The top deck of our robot's base slides in from behind round a fixed-position column, which leaves an open slot ahead of the column. Please close it.

Measure from the column's axis, x ahead. The column is 116 mm across at deck height and turns. The slot in the 3 mm deck is 122 mm wide, centred on the axis, and ends in a half circle behind the column. The deck's front edge is at x = 67, and the rim's inner wall at x = 72; cooling air leaves through that 5 mm gap, so keep it open. Two pillars with M5 threads, level with the deck's underside, stand at x = 60, 38 mm to either side.

It must lift off with a hex key, take a hand leaning on it and put up with spilled drinks; a drained gutter below catches what runs through the gaps. Five a year.

This is a flat plate, so I cut it by laser from 3 mm 5052 sheet, which brings it flush with the deck and doesn't mind a wet cloth. Paint matches it to the deck.

It is 121 mm wide, which leaves 0.5 mm on each side of the slot. A 61 mm radius clears the turning column by 3 mm. The front edge stops at x = 67, in line with the deck, so the air gap stays 5 mm.

That leaves only 6 mm of plate straight ahead of the column. It is enough, because the two M5 screws stand on either side of this neck and hold each half on its own pillar. I run the sides back to x = 22, where they have narrowed to 3.6 mm; going further would only make weak points. The 5.5 mm holes keep 4 mm of metal to the front edge.

CAD program (CadQuery, mm):

```python
"""Deck filler. Closes the deck ahead of the column, whose axis stands at FOOT_X, FOOT_Y; the origin is the middle of the base, level with the plate's underside"""

import cadquery as cq

BASE_L = 530
SHELL_T = 5
PANEL_T = 3
DECK_T = 3
VENT_GAP = 5  # the fans draw air in under the skirt and blow it out all round the deck
FILLER_PILLARS = [(245, -42), (245, -118)]
FOOT_X = 185
FOOT_Y = -80
BARREL_R = 58
METRIC = {2.5: (0.45, 2.9, 4.5, 5, 2), 3: (0.5, 3.4, 5.5, 6.2, 2.5), 4: (0.7, 4.5, 7, 8, 3), 5: (0.8, 5.5, 8.5, 9.5, 4), 6: (1, 6.6, 10, 11, 5)}

FOOT_HOLE, DECK_INSET = 2 * BARREL_R + 6, SHELL_T + PANEL_T + VENT_GAP

filler = (
    cq.Workplane("XY")
    .moveTo(FOOT_X + 22, FOOT_Y)
    .rect(BASE_L / 2 - DECK_INSET - FOOT_X - 22, FOOT_HOLE - 1, centered=(False, True))
    .extrude(DECK_T)
    .moveTo(FOOT_X, FOOT_Y)
    .circle(FOOT_HOLE / 2)
    .cutThruAll()
    .pushPoints(FILLER_PILLARS)
    .circle(METRIC[5][1] / 2)
    .cutThruAll()
)

result = filler
```
